Over the rear of a servo motor goes a sealed cover that also carries the cable connector; 10,000 a year, reaching about 100 °C. Measured back from its joint face, it centres in a 47.4 H7 seat 5 mm deep in front of that face and is held by M3 screws on a 56 mm circle at 30, 150, 240 and 300°, with 90° on top. The connector's 28 mm square base lies 27.5 mm above the shaft, centred at 18.8 mm, with M3 screws on a 22.6 mm square and a neck of 19.2 mm reaching 1.5 mm inward, while inside, a spring-mounted encoder ends at 30 mm, sockets on and above it reach 20.4 mm from the axis as far back as 23.4 mm, and none of them may touch the cover; motors stand at 65 mm pitch.

A closed cup with a raised pad is natural work for die casting, in A380.

The encoder decides the inside. A cast wall with 1.5° of draft would leave under 0.2 mm at the rearmost socket, less than I would trust a raw casting to hold. The cup is therefore bored to 42.6 mm as far as 25 mm deep, in the same chucking as the spigot, which leaves 0.9 mm at the tightest socket. Beyond that the wall stays as cast.

The spigot is 4.7 mm long, so the face closes before it bottoms. Its O-ring groove keeps 1.2 mm of wall above the bore.

The connector's pad is milled flat, with a 20 mm hole for neck and plugs. Its four threads are blind, 5.5 mm deep, with about 2 mm of metal left below the drill, so they cannot leak. Two cored pockets lighten the pad's heavy rear corners. The flange has an ear under each screw.

The model, in CadQuery:

```python
"""Encoder cover."""

import math
import cadquery as cq

FLANGE = 55
COVER_AT = 162
BODY_LENGTH = 203.7
BODY_HALF, RIB_EDGE = FLANGE / 2, 17
RIB_CORNERS = [(BODY_HALF, 4, 0.8), (25.1, 6, 2), (24.2, 10, 2), (BODY_HALF, 11.9, 0.8), (BODY_HALF, RIB_EDGE, 1.2), (20.2, RIB_EDGE, 2.5)]  # half a side: out, along, radius
COVER_CIRCLE = 56
COVER_PORTS = (30, 150, 240, 300)
CLEARANCE = {2.5: 2.9, 3: 3.4}
PITCH = {2.5: 0.45, 3: 0.5}
LEAD_IN = 0.5
SMALL_SEAT = 47.4
SPIGOT_PLAY = 0.02
GROOVE_W = 2
GROOVE_DEPTH = 1.2
GROOVE_FROM_FACE = 1.2
COVER_SPIGOT = 4.7
STOCK, DRAFT, CORE_DRAFT, CAST_R, ROOT_R = 0.5, 1, 3, 0.8, 0.6
COVER_L = BODY_LENGTH - COVER_AT
COVER_D, COVER_FLANGE, COVER_END, COVER_EDGE_R = 49.6, 6.5, 2.5, 1.5
COVER_DRAFT, COVER_INSIDE, COVER_CORE_DRAFT, PAD_STOCK, PAD_R = 0.8, 42.6, 1.5, 0.9, 2.4
COVER_BORED = 25  # so far behind its face the cup is bored true to its spigot, to clear the floating encoder's sockets
PAD_BLEND_R, EAR_R, FLANGE_EDGE_R = 3, 3.2, 0.5
PAD_HOLE, PAD_THREAD = 20, 5.5
PAD_CORE_D, PAD_CORE_DEPTH, PAD_CORE_Y = 4, 6, 22.8  # the pad's heavy rear corners are cored
SWIVEL_AT = 180.8
BASE_PITCH = 22.6


def polar(radius, angle):
    return radius * math.cos(math.radians(angle)), radius * math.sin(math.radians(angle))


def on_circle(diameter, angles):
    return [polar(diameter / 2, angle) for angle in angles]


def lean(height, draft):
    return height * math.tan(math.radians(draft))


def outline(corners, plane="XY", z=0, inset=0):
    """A closed wire through corners (x, y), or (x, y, radius) where the corner is rounded; inset moves a counterclockwise one inward."""
    points = [cq.Vector(*corner[:2]) for corner in corners]
    arcs = []
    for i, (point, corner) in enumerate(zip(points, corners)):
        a = (point - points[i - 1]).normalized()
        b = (points[(i + 1) % len(points)] - point).normalized()
        normal_a, normal_b = cq.Vector(-a.y, a.x), cq.Vector(-b.y, b.x)
        turn = math.copysign(sum(corner[2:]), a.cross(b).z)  # the radius, negative in a hollow corner
        centre = point + (normal_a + normal_b) * (turn / (1 + normal_a.dot(normal_b)))
        arcs.append([centre + n.normalized() * (inset - turn) for n in (normal_a, normal_a + normal_b, normal_b)])

    here = arcs[0][0]
    path = cq.Workplane(plane, origin=(0, 0, z)).moveTo(here.x, here.y)
    for start, middle, end in arcs:
        if (start - here).Length > 1e-6:
            path = path.lineTo(start.x, start.y)
        if (end - start).Length > 1e-6:
            path = path.threePointArc((middle.x, middle.y), (end.x, end.y))
        here = end
    return path.close()


def turned(corners):
    """Half a section, (radius, z), revolved about z."""
    return outline(corners, "XZ").revolve(360, (0, 0, 0), (0, 1, 0))


def drafted(corners, z, height, angle):
    """A prism that rises along z from the outline, its walls leaning in."""
    foot = outline(corners, z=z).val()
    head = outline(corners, z=z + height, inset=lean(height, angle)).val()
    return cq.Workplane(obj=cq.Solid.makeLoft([foot, head], True))


def core_pin(radius, depth, draft):
    """A drafted pin that goes down from z = 0."""
    return cq.Solid.makeCone(radius, radius - lean(depth, draft), depth, cq.Vector(0, 0, 0), cq.Vector(0, 0, -1))


def place(shape, workplane):
    """The shape at each point of the workplane."""
    return workplane.eachpoint(lambda loc: shape.moved(loc), True)


def drilling(d, depth):
    """Section of a blind tapped hole that goes down from z = 0: the thread, the tap drill below it, the drill's point."""
    core, deep = (d - PITCH[d]) / 2, depth + 2 * PITCH[d]
    return [(0, 0), (d / 2, 0), (d / 2, -depth), (core, -depth), (core, -deep), (0, -deep - lean(core, 20))]


def tapped_hole(d, depth):
    return turned(drilling(d, depth)).val()


def ear_corners():
    """The ear under the first screw, where it swells out of the rib's edge, blended on both sides."""
    x, y = polar(COVER_CIRCLE / 2, COVER_PORTS[0])
    blend, rise = 2 * CAST_R, RIB_EDGE - y
    slope = math.acos((rise + blend) / (EAR_R + blend))
    peak = EAR_R / math.cos(slope)
    half = (peak - rise) / math.tan(slope)
    return [(x + half, RIB_EDGE, blend), (x, y + peak, EAR_R), (x - half, RIB_EDGE, blend)]


def flange_corners(top):
    """The body's outline: three ribs on each side and underneath, relieved corners, a flat top; with an ear under each screw."""
    eared = [*RIB_CORNERS[:-1], *ear_corners(), RIB_CORNERS[-1]]
    relief, _, relief_r = RIB_CORNERS[-1]
    bottom = [(y, -x, r) for x, y, r in eared]
    side = [(x, -y, r) for x, y, r in RIB_CORNERS[::-1]] + eared
    right = bottom + side + [(RIB_EDGE, relief, relief_r), (RIB_EDGE, top, PAD_R)]
    return right + [(-x, y, r) for x, y, r in right[::-1]]


def cup_corners(top):
    """The round cup with the connector's pad on top, blended into it."""
    radius = COVER_D / 2 + lean(COVER_FLANGE, COVER_DRAFT)
    blend_at = math.acos((RIB_EDGE + PAD_BLEND_R) / (radius + PAD_BLEND_R))
    blend_y = (radius - RIB_EDGE * math.cos(blend_at)) / math.sin(blend_at)
    third = (180 + 2 * math.degrees(blend_at)) / 3
    corner = radius / math.cos(math.radians(third / 2))
    arc = [(*polar(corner, angle), radius) for angle in (270 - third, 270, 270 + third)]
    return [(RIB_EDGE, top, PAD_R), (-RIB_EDGE, top, PAD_R), (-RIB_EDGE, blend_y, PAD_BLEND_R), *arc, (RIB_EDGE, blend_y, PAD_BLEND_R)]


def spigot_profile(seat, length):
    """A turned spigot from its root to its end, as (radius, distance from the face): land, O-ring groove, land, lead-in."""
    r, floor = (seat - SPIGOT_PLAY) / 2, seat / 2 - GROOVE_DEPTH
    near, far = GROOVE_FROM_FACE, GROOVE_FROM_FACE + GROOVE_W
    return [(r, 0), (r, near), (floor, near), (floor, far), (r, far), (r, length - LEAD_IN), (r - LEAD_IN, length)]


def raw_spigot(seat, face, end):
    """A spigot as cast, from its end to its rounded root on the face."""
    root = seat / 2 + STOCK + lean(abs(end - face), CORE_DRAFT)
    return [(seat / 2 + STOCK, end), (root, face, ROOT_R), (root + ROOT_R, face)]


PAD = cq.Plane(origin=(0, BODY_HALF, SWIVEL_AT - COVER_AT), xDir=(1, 0, 0), normal=(0, 1, 0))


def cover_flange():
    """It has the body's outline, with a round ear under each screw and its rear edge rounded."""
    flange = drafted(flange_corners(BODY_HALF + PAD_STOCK), -STOCK, COVER_FLANGE + STOCK, 2 * DRAFT)
    return flange.faces(">Z").edges().fillet(FLANGE_EDGE_R)


def encoder_cover_casting():
    """As it leaves the die; z = 0 is the face toward the rear shield, and the die parts at that raw face."""
    top, mouth = BODY_HALF + PAD_STOCK, -COVER_SPIGOT - STOCK
    casting = drafted(cup_corners(top), -STOCK, COVER_L + STOCK, COVER_DRAFT).clean()
    casting = casting.faces(">Z").edges().fillet(COVER_EDGE_R)
    casting = casting.union(cover_flange())
    root = COVER_D / 2 + ROOT_R
    casting = casting.union(turned([(root, COVER_FLANGE - STOCK), (root, COVER_FLANGE), (COVER_D / 2, COVER_FLANGE, 0.9 * ROOT_R),
                                    (COVER_D / 2 - 0.05, COVER_FLANGE + ROOT_R), (COVER_D / 2 - STOCK, COVER_FLANGE)]))  # the blend from flange to cup
    casting = casting.union(turned([(0, mouth), *raw_spigot(SMALL_SEAT, -STOCK, mouth), (0, 0)]))
    pad_cores = cq.Workplane("XY", origin=(0, 0, COVER_L)).pushPoints([(side * BASE_PITCH / 2, PAD_CORE_Y) for side in (-1, 1)])
    casting = casting.cut(place(core_pin(PAD_CORE_D / 2, PAD_CORE_DEPTH, 1.5 * CORE_DRAFT), pad_cores))
    for core in encoder_cover_cores():
        casting = casting.cut(core)
    return casting


def encoder_cover_cores():
    """What the die leaves open from the front (the cup), and with a slide from above (the way for the leads, and leads for the four threads)."""
    mouth, end = -COVER_SPIGOT - STOCK, COVER_L - COVER_END
    cup = turned([(0, mouth), (COVER_INSIDE / 2, mouth), (COVER_INSIDE / 2 - lean(end - mouth, COVER_CORE_DRAFT), end, COVER_EDGE_R), (0, end)])
    way, pin, deep = PAD_HOLE / 2 - 0.6 * STOCK, (3 - PITCH[3]) / 2, PAD_STOCK + PAD_THREAD
    raw_pad = cq.Workplane(PAD).workplane(offset=PAD_STOCK)
    lead_way = place(core_pin(way, BODY_HALF / 2, CORE_DRAFT), raw_pad.pushPoints([(0, 0)]))
    pins = place(core_pin(pin, deep, CORE_DRAFT), raw_pad.rarray(BASE_PITCH, BASE_PITCH, 2, 2))
    return cup, lead_way, pins


def cover_bore():
    """The turned part of the cup, as (radius, z): lead-in, bore, and run-out into the cast wall."""
    bore, run = COVER_INSIDE / 2, 3 * LEAD_IN
    return [(bore + LEAD_IN, -COVER_SPIGOT), (bore, LEAD_IN - COVER_SPIGOT), (bore, COVER_BORED), (bore - run, COVER_BORED + run)]


cover = encoder_cover_casting()
cover = cover.cut(turned([(FLANGE, 0), *[(r, -z) for r, z in spigot_profile(SMALL_SEAT, COVER_SPIGOT)], *cover_bore(),
                          (0, COVER_BORED), (0, -FLANGE), (FLANGE, -FLANGE)]))  # spigot and bore
cover = cover.cut(cq.Workplane(PAD).rect(2 * FLANGE, 2 * FLANGE).extrude(FLANGE))  # the connector's pad is milled flat
cover = cover.cut(cq.Workplane("XY").pushPoints(on_circle(COVER_CIRCLE, COVER_PORTS)).circle(CLEARANCE[3] / 2).extrude(COVER_FLANGE))
cover = cover.cut(cq.Workplane(PAD).circle(PAD_HOLE / 2).extrude(-BODY_HALF / 2))
cover = cover.cut(place(core_pin(PAD_HOLE / 2 + LEAD_IN, 2 * LEAD_IN, 45), cq.Workplane(PAD).pushPoints([(0, 0)])))
cover = cover.cut(place(tapped_hole(3, PAD_THREAD), cq.Workplane(PAD).rarray(BASE_PITCH, BASE_PITCH, 2, 2)))

result = cover
```
